We need the piece that closes a pool robot's motor box round the pump shaft and cools the pump motor. Heights are from the motor's mounting face, which looks up.

- Motor: pilot 22 mm across and 2 mm high; 8 mm shaft, up to 2,800 rpm. It loses up to 32 W, and its can should stay under 75 °C in water of 35 °C.
- Motor box: a 55 mm bore round the part up to 8 mm, where a lip with a 51 mm bore presses the part on to the motor.
- Seals: two lip seals 8 x 19 x 7 mm in a row with grease between them, and a 52 x 2 mm O-ring against the bore.
- The impeller begins at 29 mm; stay below 25.

Above is chlorinated or salt water, up to 2 m deep; below it must stay dry. 20,000 a year.

Heat decides the material. Through 8 mm of aluminium over the 1,950 mm² contact face, 32 W needs less than 1 K. Through glass-filled plastic, at about 0.3 W/mK, it would need over 400 K. So it is 6061, anodised against the pool water, on heat paste.

A 54.5 mm disc, 8 mm thick, fills the box's bore up to the lip. The O-ring's groove leaves 1.5 mm for the 2 mm cord, a squeeze of a quarter. A 25 mm neck rises to 19 mm and holds both seals in a 19 mm bore, 15 mm deep, with 3 mm of wall. Disc and neck are both wetted, and so cool the motor.

A 22.08 mm recess centres it on the motor's pilot. It is turned from bar, with the seals' bore, the neck's outside and the O-ring's groove cut in one chucking, so that they run true to each other. The recess sets the seals true to the shaft, but lies on the other face: it is cut in a second chucking, with the part held by its neck in a collet. The shaft passes through a 10 mm hole.

The model, in FreeCAD:

```python
"""Seal carrier. Sits on the pump motor's pilot and face, on heat paste. It holds two lip seals with grease between them,
and its wet top takes the motor's 32 W of loss to the water: the can stays some 30 K warmer than the pool."""

import FreeCAD as App
import Part
from FreeCAD import Vector

ORING_D = 52
ORING_GROOVE = (2.7, 1.5)
CHAMFER = 0.5
PUMP_SEAL_OD = 19
PUMP_SEAL_AT = 4
CARRIER_D = 54.5
CARRIER_T = 8
CARRIER_NECK = 25
CARRIER_H = 19
CARRIER_RING_AT = 4.5
CARRIER_HOLE = 10
CARRIER_PILOT = 22.08
CARRIER_RECESS = 2.3
SEAL_MOUTH = 0.3


def turned(*points):
    """An outline of (radius, z), revolved about z."""
    corners = [Vector(x, 0, z) for x, z in points]
    face = Part.Face(Part.makePolygon(corners + corners[:1]))
    return face.revolve(Vector(0, 0, 0), Vector(0, 0, 1), 360)


r, neck, seal, pilot, hole = CARRIER_D / 2, CARRIER_NECK / 2, PUMP_SEAL_OD / 2, CARRIER_PILOT / 2, CARRIER_HOLE / 2
low, high = (CARRIER_RING_AT + s * ORING_GROOVE[0] / 2 for s in (-1, 1))
carrier = turned((0, 0), (r, 0), (r, CARRIER_T - CHAMFER), (r - CHAMFER, CARRIER_T), (neck, CARRIER_T), (neck, CARRIER_H - CHAMFER), (neck - CHAMFER, CARRIER_H), (0, CARRIER_H))
carrier = carrier.cut(turned((ORING_D / 2, low), (r, low), (r, high), (ORING_D / 2, high)))
carrier = carrier.cut(turned(
    (0, 0), (pilot + CHAMFER, 0), (pilot, CHAMFER), (pilot, CARRIER_RECESS), (hole, CARRIER_RECESS), (hole, PUMP_SEAL_AT), (seal, PUMP_SEAL_AT),
    (seal, CARRIER_H - 1), (seal + SEAL_MOUTH, CARRIER_H), (0, CARRIER_H)))

result = carrier
Part.show(result)
```
